This arm joins a gripper's sliding jaw to a pair of gripping tips. Datum: the jaw's centre line at the gripper's middle; x outward, y up. Facing the open pocket, outward is to the left.
- Jaw seat: a pocket 9 mm wide, centred on y = 0, closed at x = 16.5 with 1.6 mm corner radii. Its upper rib ends at x = 26.5 with its corner rounded to 4.2 mm, its lower one at 31 and bears to 29. Inside corners have 0.5 mm radii at the floor.
- M3 button-head screws at (23.2, 0) and (30, 1); heads 5.7 × 1.65 mm. Up to x = 25, under the gripper's cover, nothing may stand 3.5 mm above the pocket's floor.
- Tips: one on each face, 15 mm wide behind their teeth, centred on x = 67, with their tops at y = 77. Spring pins, 2.5 mm, at (63.5, 74.5) and (70.5, 74.5); M2.5 screw at (67, 70.3).
- Clips leave 3.2 mm for its thickness at the tips.
- Load: 133 N outward at y = 71.5.
- It gets knocked and replaced; 400 a year.

All the interfaces lie in one plane, so the arm can be a flat plate. It is laser-cut from 3 mm stock, which fits between the clips; only the tang and holes are machined.

The plate runs out from the jaw, rises at 45° and stands upright, 15 mm wide under the tips.

The tang is 8.9 mm wide, 0.1 mm less than its pocket, and bears on both ribs if the tip is pushed outward while the screws are tightened. At the first screw, the hole and counterbore leave it (3 × 8.9³ − 1.5 × 6³ − 1.5 × 3.4³) / 12 = 144 mm⁴. Taking the full moment there gives 133 × 71.5 × 4.45 / 144 = 294 MPa before notches and the rear chamfers. That rules out mild steel and leads to tempered 42CrMo4. The upper shoulder, which the load stretches, has a 4 mm radius. The tang's rear edges are chamfered 0.5 mm to clear the pocket's corners.

Counterbores 6 mm wide leave 1.5 mm under the screw heads. The heads end 3.15 mm above the floor, below the limit. They seat flat, so they don't pull the tang off its ribs as countersunk heads would.

CAD program (CadQuery, mm):

```python
"""Right finger. It is drawn with x outward and mirrored at the end, so outward is -x in the result.
z = 0 is the middle of its thickness, and the counterbores are on +z."""

import math
import cadquery as cq

LEAD_IN = 0.3
ROOT_R = 0.5  # inside corners at the floor of the jaw's pocket
JAW_H = 14
JAW_SHOULDER = 15
SEAT_RIB_TO = 26.5
SEAT_W = 9
SEAT_FROM = 16.5
SEAT_LEDGE_TO = 31
SEAT_PLAY, SEAT_GAP = 0.1, 0.2  # across the tang and at its ends
TANG_W, TANG_R, TANG_LEAD = SEAT_W - SEAT_PLAY, 1, 1.5
TANG_SHOULDER_R = 4  # on the edge that the grip stretches
TANG_SHOULDER, TANG_HEEL = SEAT_RIB_TO + SEAT_GAP, SEAT_LEDGE_TO + TANG_R + SEAT_GAP
FINGER_SCREWS = [(23.2, 0), (30, 1)]  # both lie outside the gripper's body when the jaws are open
FINGER_SCREW_CLEAR = 3.4
FINGER_SINK_D, FINGER_SINK_FLOOR = 6, 1.5  # counterbores that let the heads pass under the cover
FINGER_T, FINGER_W = 3, 15
FINGER_X, FINGER_TOP = 67, 77
FINGER_SLOPE = 45
FINGER_CRANK_IN, FINGER_CRANK_OUT = 33, 39  # where the upper and lower edges start to rise
FINGER_R_IN, FINGER_R_OUT, FINGER_NOSE = 5, 18, 1.5
TIP_R = 1.5
TIP_PINS = [(s * 3.5, -2.5) for s in (1, -1)]
TIP_PIN_D = 2.5
TIP_SCREW = (0, -6.7)
TIP_SCREW_CLEAR = 2.7


def rounded(corners):
    """A plate through corners (x, y) or (x, y, radius)."""
    body = (
        cq.Workplane("XY")
        .workplane(offset=-FINGER_T / 2)
        .polyline([c[:2] for c in corners])
        .close()
        .extrude(FINGER_T)
    )
    for x, y, radius in (c for c in corners if len(c) > 2):
        body = body.edges("|Z").edges(cq.selectors.NearestToPointSelector((x, y, 0))).fillet(radius)
    return body


def finger_root():
    """From the shoulder round the tang to the lower edge."""
    half, end, nose = TANG_W / 2, SEAT_FROM + SEAT_GAP, TANG_W / 2 - TANG_LEAD
    return [(TANG_SHOULDER, JAW_H / 2 + 2), (TANG_SHOULDER, half, TANG_SHOULDER_R), (end + half - nose, half), (end, nose),
            (end, -nose), (end + half - nose, -half), (TANG_HEEL, -half, TANG_R), (TANG_HEEL, -JAW_H / 2 - 1)]


def finger_blank():
    inner, outer, rise = FINGER_X - FINGER_W / 2, FINGER_X + FINGER_W / 2, math.tan(math.radians(FINGER_SLOPE))
    blank = rounded([
        (JAW_SHOULDER, -JAW_H / 2),
        (FINGER_CRANK_OUT, -JAW_H / 2, FINGER_R_OUT),
        (outer, (outer - FINGER_CRANK_OUT) * rise - JAW_H / 2, FINGER_R_OUT),
        (outer, FINGER_TOP, TIP_R),
        (inner + FINGER_NOSE, FINGER_TOP),
        (inner, FINGER_TOP - FINGER_NOSE),
        (inner, (inner - FINGER_CRANK_IN) * rise + JAW_H / 2, FINGER_R_IN),
        (FINGER_CRANK_IN, JAW_H / 2, FINGER_R_IN),
        (JAW_SHOULDER, JAW_H / 2),
    ])
    return blank.cut(rounded([*finger_root(), (0, -JAW_H), (0, JAW_H)]))


plate = (
    finger_blank()
    .faces("<Z")
    .edges()
    .filter(lambda e: e.Center().x < TANG_HEEL + 0.1 and abs(e.Center().y) < JAW_H / 2 - 0.1)
    .chamfer(ROOT_R)  # it clears the seat's round corners
)
plate = (
    plate.faces(">Z")
    .workplane(origin=(0, 0, 0))
    .pushPoints(FINGER_SCREWS)
    .cboreHole(FINGER_SCREW_CLEAR, FINGER_SINK_D, FINGER_T - FINGER_SINK_FLOOR)
)
plate = (
    plate.faces(">Z")
    .workplane(origin=(FINGER_X, FINGER_TOP, 0))
    .pushPoints(TIP_PINS)
    .cskHole(TIP_PIN_D, TIP_PIN_D + 2 * LEAD_IN, 90)
    .pushPoints([TIP_SCREW])
    .hole(TIP_SCREW_CLEAR)
)

result = plate.mirror("YZ")
```
